The clock's dial lies in a moulded recess, 133.8 mm across at its floor, behind a 131 mm window. A key on the recess wall at twelve is 3 mm wide and reaches in to 65.5 mm from the centre; the dial must locate on it. The movement's M8 bush comes through the middle, and a 14 mm washer and a nut clamp the dial there. The bush leaves 0.8 mm for its thickness.

The hands reach 43 mm (hours) and 57 mm (minutes). Every minute needs a mark, with the hours standing out. Marks must be dark on white and last for decades behind glass. We have no printing line. We need 5,000 a year.

With no printing, the marks have to come from the material. Two-ply ABS engraving sheet, white over black, does that: a laser cuts 0.3 mm deep through the white skin, and the same set-up cuts the outline. At 0.8 mm the sheet fills the space allowed and keeps 0.5 mm under the marks.

The disc is 133.4 mm across, so it drops into the recess and its round edge is hidden from straight in front. The centre hole is 8.3 mm, 0.3 mm over the bush. A notch 3.2 mm wide takes the key with 0.1 mm each side, which keeps twelve upright. It is cut in to 65.3 mm from the centre, 0.2 mm inside the window's edge, so a hairline gap shows there at twelve.

Two rings carry 60 ticks each. The outer one ends at 56.5 mm, just under the minute hand's tip. The inner one, at about 35 mm, lies under the hour hand. Minute ticks are 0.3 mm wide; hour ticks are 0.6 mm outside and 1 mm inside.

CAD program (FreeCAD, mm):

```python
"""Dial."""

import FreeCAD as App
import Part
from FreeCAD import Vector

PLAY = 0.2
PAN_D = 134
KEY_W, KEY_L = 3, 1.5  # key for the dial's notch at twelve
DIAL_D, DIAL_T = 133.4, 0.8
DIAL_HOLE = 8.3  # for the movement's M8 x 0.75 bush
TRACKS = [(34.4, 36.3, 1), (54.7, 56.5, 0.6)]  # inner radius, outer radius, width of the hour ticks
HOURS, MINUTES, LINE_W, LINE_DEEP = 12, 60, 0.3, 0.3


def ring(outer_r, inner_r, depth):
    base = Vector(0, 0, -depth)
    return Part.makeCylinder(outer_r, depth, base).cut(Part.makeCylinder(inner_r, depth, base))


dial = ring(DIAL_D / 2, DIAL_HOLE / 2, DIAL_T)
# notch at twelve
notch_w, notch_l = KEY_W + PLAY, KEY_L + PLAY
dial = dial.cut(
    Part.makeBox(notch_w, 2 * notch_l, DIAL_T, Vector(-notch_w / 2, PAN_D / 2 - notch_l, -DIAL_T))
)
for inner, outer, hour_tick in TRACKS:
    for r in (outer, inner):
        dial = dial.cut(ring(r + LINE_W / 2, r - LINE_W / 2, LINE_DEEP))
    for count, width in ((MINUTES, LINE_W), (HOURS, hour_tick)):
        tick = Part.makeBox(outer - inner, width, LINE_DEEP, Vector(inner, -width / 2, -LINE_DEEP))
        dial = dial.cut(
            [tick.rotated(Vector(0, 0, 0), Vector(0, 0, 1), i * 360 / count) for i in range(count)]
        )

result = dial.removeSplitter()
Part.show(result)
```
